The hand control of a workshop heater has red digits and three lamps behind its front. We need the pane that covers them, so that lit digits read clearly and dark ones disappear. It is bonded into a recess in the 2.2 mm front wall, made to suit, and a keypad foil is stuck flat over it.

Datum: the middle of the control's lower edge, x across, y up.
- Opening for the digits: 61 × 19, centred at (0, 70).
- Lamp holes, 3.5 across: x = -29.5, -15.5 and 21.5, at y = 41.
- The "plus" key's opening reaches up to y = 54 and out to x = ±9. The side keys end at y = 36.3.
- The foil covers x = ±43, up to y = 90. It is cut out over the lamps, 3.5 across, and over the digits: 39.5 × 17.5 centred at (-9.25, 70), and 14.5 × 17.5 centred at (21.75, 70).

It sees bare fingers in the foil's cut-outs, grease and room temperature. 400 a year.

One pane for digits and lamps is simpler to bond than four small ones, so the outline has to reach all of them and still miss the keys.

Red polycarbonate film passes the digits' colour and darkens the rest, and it doesn't crack under a thumb. At 0.5 mm it needs only a shallow recess in the 2.2 mm wall. The laser cuts it without a tool.

The pane is 68 × 44 mm, from y = 38 to 82. That leaves 3.5 mm for adhesive beside the digits' opening and 2.5 mm above it. The lower edge passes 1.2 mm under the lamp holes and stays 1.7 mm clear of the side keys.

The "plus" key stands between the lamps, so a notch 22 mm wide and 18 mm high goes round it with about 2 mm to spare. Its corners are rounded to 4 mm and the outer ones to 2 mm.

The model, in OpenSCAD:

```openscad
// Display filter.

$fn = 96;

FILTER_T = 0.5;
FILTER_Y = 60;
FILTER = [68, 44];
FILTER_NOTCH = [22, 18];

module rounded_rectangle(size, r) {
    offset(r = r)
        square([size[0] - 2 * r, size[1] - 2 * r], center = true);
}

module filter_outline() {
    difference() {
        translate([0, FILTER_Y])
            rounded_rectangle(FILTER, 2);
        translate([0, FILTER_Y - FILTER[1] / 2])
            rounded_rectangle([FILTER_NOTCH[0], 2 * FILTER_NOTCH[1]], 4);
    }
}

linear_extrude(height = FILTER_T)
    filter_outline();
```
